Five moulded terminal poles stand in a row in a cabinet heater. Each is a box that is open on one side, and the next pole closes it. The first has no neighbour on that side, so this part closes it and keeps its contact, spring and button inside.

Depths count from the pole's rear face, heights from its underside.

- Open side: 16 mm deep and 24 mm high, with a pocket from 1 to 15 mm deep and 3 to 22.5 mm high at most. Its floor climbs from 3 mm high at 5.6 mm deep to 5.6 mm high at 9 mm deep, and past 9.5 mm deep nothing is open above 20.4 mm. This leaves solid plastic round the two holes below.
- Two round holes in its rim, 1.5 mm wide and 3 mm deep, at 8.8 deep and 2.9 high, and at 13.5 deep and 22.1 high.
- The button's stem slides 2.9 mm, 0.2 mm inside the open side.
- A rib of the base stands 1.2 mm outside it. The base's ledge, 2.8 mm deep and 1.5 mm high, runs 0.5 mm past it at the lower rear.

The cabinet sees −40 to +70 °C. Plan for 20,000 a year, fitted without other parts.

A flat plate is enough, as it only has to close the pocket and guide the button's stem. It is 16 × 24 mm, like the pole's open side, and 1 mm thick, which leaves 0.2 mm to the base's rib.

- **Studs:** two, each 2 mm long, press into the pole's holes. They are six-cornered and measure 1.6 mm over the corners, so only the corners bite, by 0.05 mm each in the 1.5 mm holes. A full round of that size would press much harder. The studs stand nearly 20 mm apart, at opposite ends of the plate, and so keep it from turning.
- **Rebate:** 3 × 1.5 mm is cut from the lower rear corner. Without it, the plate would hit the end of the ledge.

The plate is injection moulded in unfilled, flame-retardant PA6, which gives at the tight corners where a glass-filled grade would be more likely to crack. Everything stands on the inner face, so the mould opens straight and needs no slide.

CAD program (build123d, mm):

```python
"""End plate."""

from build123d import *

CUT = Mode.SUBTRACT
RIB, LEDGE = 1.5, 3
POLE_D = 16
POLE_H = 24
STUD = 1.6
STUD_L = 2
STUDS = ((8.8, 2.9), (13.5, 22.1))
PLATE_T = 1


def span(u0, u1, v0, v1, mode=Mode.ADD):
    """A rectangle from u0 to u1 and v0 to v1 in the open sketch."""
    with Locations(((u0 + u1) / 2, (v0 + v1) / 2)):
        Rectangle(abs(u1 - u0), abs(v1 - v0), mode=mode)


def studs(x):
    """Studs from x on, for the next pole's holes."""
    with BuildSketch(Plane.YZ.offset(x)) as pegs:
        with Locations([(-d, z) for d, z in STUDS]):
            RegularPolygon(STUD / 2, 6)
    return pegs.sketch


with BuildPart() as plate:
    with BuildSketch(Plane.YZ):
        span(0, -POLE_D, 0, POLE_H)
        span(0, -LEDGE, 0, RIB, CUT)
    extrude(amount=-PLATE_T)
    extrude(studs(0), STUD_L)

result = plate.part
```
